- Closes a miniature servo's gear room, carries its upper output bearing and hangs it in a frame.
- Datum: middle of the rim, x along the case, z up.
- Frame: opening 20 x 8.5 under z = 0; 1.7 mm screws 24.2 apart.
- Lower housing, to be held: end lips 18.56 x 7.06 overall, 2.7 high.
- Output, x = -5.95: wheel 6.3 across, z = 2.85 to 4.75; bush 4.25 x 1.4 from z = 6.7; shaft 3.49. Its 30 degree tab (radius 3.15, top at 6.55) points to -x at mid travel and must stop at 75 degrees each way. The arm sweeps above 9.3.
- Pin 1.2, x = -1.45, top 7.4: wheel 6.66 across to z = 2.65, pinion 3.65 to 4.79.
- Pin 0.8, x = 2.75, top 4.8: wheel 6.63 to z = 1.1, pinion 2.54 to 2.79.
- Stall: 60 N on the bush, 54 N on a stop, 20 N at z = 12.3.
- 30,000 a year, outdoors.

Bush and both pins must line up, so one core of the injection mould forms their seats along with the gear room. PA6 fills the 0.6 mm walls beside the 6.66 mm wheel.

- The roof follows the gears: a turret with a 6.5 mm bore over the output, a lobe with a 3.9 mm bore over the tall pinion, and small bosses over the pin ends.
- The bush presses into a 4.2 mm seat. A 0.5 mm ledge above it takes an upward pull.
- Two lugs, each 35 degrees wide, stop the tab. At 54 N on about 1.7 mm² they bear 32 MPa.
- Thrust faces at z = 4.85 and 2.85 leave each gear stack 0.06 mm at the top.
- The ears are 7.6 mm wide and 1.3 mm thick. A 20 N push across the case pulls each screw with 20 x 12.3/(2 x 3.8) = 32 N. At 2.25 mm from the wall that is 32 x 2.25 x 6/(7.6 x 1.3²) = 34 MPa in bending. Damp nylon yields at roughly 45 MPa. Ears of 0.9 mm would reach about 70 MPa, over one and a half times that yield.

The model, in FreeCAD:

```python
"""Top case. Gear cover with both ears, the turret over the output gear and the lobe over the last pinion. Origin: middle of its rim."""

import math
import FreeCAD as App
import Part
from FreeCAD import Vector

CASE_L, CASE_W, CASE_H = 19.7, 8.2, 17.7
COVER_H, MIDDLE_H = 5.0, 8.1
TOP_H = CASE_H - COVER_H - MIDDLE_H
CORNER_R = 0.5
EDGE_R = 0.3
BLEND_R = 0.15
DRAFT = 0.5
WALL, ROOF = 0.6, 0.7
INNER_R, ROOT_R = 0.2, 0.12
LEAD_IN, WIDE_LEAD_IN = 0.15, 0.3  # the wide one wherever the wall has room for it
EAR_SPAN, EAR_W, EAR_T, EAR_R = 28.0, 7.6, 1.3, 1.8  # damp ears 0.9 thick would yield in a stall
EAR_PITCH, EAR_HOLE = 24.2, 1.9
TURRET_D, TURRET_H = 7.7, 8.6  # heights of turret, lobe and gears count from the rim
LOBE_D, LOBE_H = 5.1, 7.1
MARK_X, MARK_D, MARK_DEPTH = 5.3, 2.0, 0.08
# module and number of teeth
PINION_3, WHEEL_4 = (0.2, 10), (0.2, 32)
PINION_4, OUTPUT_WHEEL = (0.25, 12), (0.25, 24)


def centres(pinion, wheel):
    return pinion[0] * (pinion[1] + wheel[1]) / 2


OUTPUT_X = -5.95
PIN_A_X = OUTPUT_X + centres(PINION_4, OUTPUT_WHEEL)
PIN_B_X = PIN_A_X + centres(PINION_3, WHEEL_4)


class Pin:
    def __init__(self, x, d, length, foot, ceiling, roof, boss_d, boss_h, press):
        self.x, self.d, self.length, self.foot = x, d, length, foot
        self.ceiling, self.roof = ceiling, roof
        self.boss_d, self.boss_h, self.press = boss_d, boss_h, press


PIN_A = Pin(PIN_A_X, 1.2, 10, -2.6, 4.85, LOBE_H - ROOF, 1.9, 8.0, 0.04)
PIN_B = Pin(PIN_B_X, 0.8, 7, -2.2, 2.85, TOP_H - ROOF, 1.6, 5.6, 0.025)
PIN_ROOM, THRUST_WALL = 0.1, 0.65
TRAVEL = 75  # each way to the stops; pulses of 1 to 2 ms use 45 of it
TAB_ANGLE = 30
LUG_ANGLE = 35
LUG_H = 1.8
TURRET_BORE, LOBE_BORE, SHAFT_HOLE = 6.5, 3.9, 3.7
BUSH_SEAT = 4.2
BUSH_Z = 6.7
BUSH_H = 1.4
BUSH_CHAMFER = 0.1
UP = Vector(0, 0, 1)


def lean(height):
    """How far a drafted wall draws in over that height."""
    return height * math.tan(math.radians(DRAFT))


def rounded_rectangle(length, width, radius, z=0):
    x, y = length / 2 - radius, width / 2 - radius
    corners = ((x, -y, 270), (x, y, 0), (-x, y, 90), (-x, -y, 180))
    arcs = [Part.makeCircle(radius, Vector(cx, cy, z), UP, a, a + 90) for cx, cy, a in corners]
    edges = []
    for arc, following in zip(arcs, arcs[1:] + arcs[:1]):
        edges += [arc, Part.makeLine(arc.valueAt(arc.LastParameter), following.valueAt(following.FirstParameter))]
    return Part.Wire(edges)


def plan(inset, radius, z=0):
    """The case's outline at the rim, drawn in all round."""
    return rounded_rectangle(CASE_L - 2 * inset, CASE_W - 2 * inset, radius, z)


def drafted(inset, radius, height):
    """A block on that outline, its walls leaning inwards."""
    draw = lean(height)
    return Part.makeLoft([plan(inset, radius), plan(inset + draw, radius - draw, height)], True, True)


def thrust_d(pin):
    return pin.d + 2 * THRUST_WALL


def sector(inner, outer, middle, angle, centre):
    near, far = (Part.makeCircle(r, centre, UP, middle - angle / 2, middle + angle / 2) for r in (inner, outer))
    start = Part.makeLine(near.valueAt(near.FirstParameter), far.valueAt(far.FirstParameter))
    end = Part.makeLine(far.valueAt(far.LastParameter), near.valueAt(near.LastParameter))
    return Part.Face(Part.Wire([far, end, near, start]))


def rims(part, z, d, x=0):
    """The round edges of that diameter at height z, about the upright line at x."""
    return [e for e in part.Edges if isinstance(e.Curve, Part.Circle) and (e.Curve.Center - Vector(x, 0, z)).Length < 0.001 and abs(2 * e.Curve.Radius - d) < 0.06]


def edges_at(part, z):
    return [e for e in part.Edges if abs(e.CenterOfMass.z - z) < 0.001]


top = drafted(0, CORNER_R, TOP_H)
top = top.makeFillet(EDGE_R, edges_at(top, TOP_H))

# turret, lobe and the bosses over the gear pins, each with a rounded edge and a blend at its foot
envelope = drafted(0, CORNER_R, TURRET_H)
for x, d, foot, height in (
    (OUTPUT_X, TURRET_D, TOP_H, TURRET_H),
    (PIN_A.x, LOBE_D, TOP_H, LOBE_H),
    *((p.x, p.boss_d, p.roof + ROOF, p.boss_h) for p in (PIN_A, PIN_B)),
):
    side = x + d / 2 - lean(ROOF)
    points = [
        Vector(side, 0, foot + BLEND_R),
        Vector(side - lean(height - foot), 0, height),
        Vector(x, 0, height),
        Vector(x, 0, foot - ROOF),
        Vector(side + BLEND_R, 0, foot - ROOF),
        Vector(side + BLEND_R, 0, foot),
    ]
    sag = BLEND_R * (1 - math.sqrt(0.5))
    blend = Part.Arc(points[-1], Vector(side + sag, 0, foot + sag), points[0]).toShape()
    profile = Part.Face(Part.Wire(Part.makePolygon(points).Edges + [blend]))
    boss = profile.revolve(Vector(x, 0, 0), UP, 360)
    boss = boss.makeFillet(EDGE_R, edges_at(boss, height))
    top = top.fuse(boss.common(envelope)).removeSplitter()
top = top.cut(Part.makeCylinder(MARK_D / 2, MARK_DEPTH, Vector(MARK_X, 0, TOP_H - MARK_DEPTH)))

# ears, blended into the end walls
ears = Part.Face(rounded_rectangle(EAR_SPAN, EAR_W, EAR_R)).extrude(UP * EAR_T)
ears = ears.makeFillet(BLEND_R, edges_at(ears, EAR_T))
for end in (1, -1):
    ears = ears.cut(Part.makeCylinder(EAR_HOLE / 2, EAR_T, Vector(end * EAR_PITCH / 2, 0, 0)))
top = top.fuse(ears).removeSplitter()
reach = CASE_L / 2 + EDGE_R - lean(2 * EAR_T)
half_w = CASE_W / 2 - CORNER_R
blends = Part.makeBox(2 * reach, 2 * half_w, 2 * EDGE_R, Vector(-reach, -half_w, EAR_T - EDGE_R))
for end in (1, -1):
    blends = blends.cut(Part.makeCylinder(EDGE_R, 2 * half_w, Vector(end * reach, -half_w, EAR_T + EDGE_R), Vector(0, 1, 0)))
top = top.fuse(blends).removeSplitter()

# gear room; the turret's bore runs down through the fillet of its ceiling
room = drafted(WALL, INNER_R, TOP_H - ROOF)
room = room.makeFillet(ROOT_R, edges_at(room, TOP_H - ROOF))
top = top.cut(room)
room_rim = [e for e in edges_at(top, 0) if abs(e.CenterOfMass.x) < CASE_L / 2 - WALL + 0.01 and abs(e.CenterOfMass.y) < CASE_W / 2 - WALL + 0.01]
top = top.makeChamfer(LEAD_IN, room_rim)
top = top.cut(Part.makeCylinder(TURRET_BORE / 2, BUSH_Z, Vector(OUTPUT_X, 0, 0)))
top = top.cut(Part.makeCylinder(LOBE_BORE / 2, PIN_A.roof, Vector(PIN_A.x, 0, 0))).removeSplitter()

# thrust faces and pin holes
for pin in (PIN_A, PIN_B):
    base = Vector(pin.x, 0, pin.ceiling)
    top = top.fuse(Part.makeCylinder(thrust_d(pin) / 2, pin.roof - pin.ceiling, base)).removeSplitter()
    top = top.cut(Part.makeCylinder((pin.d - pin.press) / 2, pin.foot + pin.length + PIN_ROOM - pin.ceiling, base))
    top = top.makeChamfer(LEAD_IN, rims(top, pin.ceiling, pin.d, pin.x))

# seat of the bush, and the shaft's way out
seat = Vector(OUTPUT_X, 0, BUSH_Z)
top = top.cut(Part.makeCylinder(BUSH_SEAT / 2, BUSH_H, seat))
top = top.cut(Part.makeCylinder(SHAFT_HOLE / 2, TURRET_H - BUSH_Z, seat))
top = top.makeChamfer(BUSH_CHAMFER, rims(top, BUSH_Z, BUSH_SEAT, OUTPUT_X))

# two lugs end the output's travel, beyond what any pulse commands, and lead the bush to its seat
for side in (1, -1):
    middle = 180 + side * (TRAVEL + (TAB_ANGLE + LUG_ANGLE) / 2)
    lug = sector(BUSH_SEAT / 2, (TURRET_BORE + WALL) / 2, middle, LUG_ANGLE, Vector(OUTPUT_X, 0, BUSH_Z - LUG_H))
    lug = lug.extrude(UP * (LUG_H + BUSH_CHAMFER))
    lug = lug.makeChamfer(WIDE_LEAD_IN, rims(lug, BUSH_Z - LUG_H, BUSH_SEAT, OUTPUT_X))
    top = top.fuse(lug).removeSplitter()

result = top
Part.show(result)
```
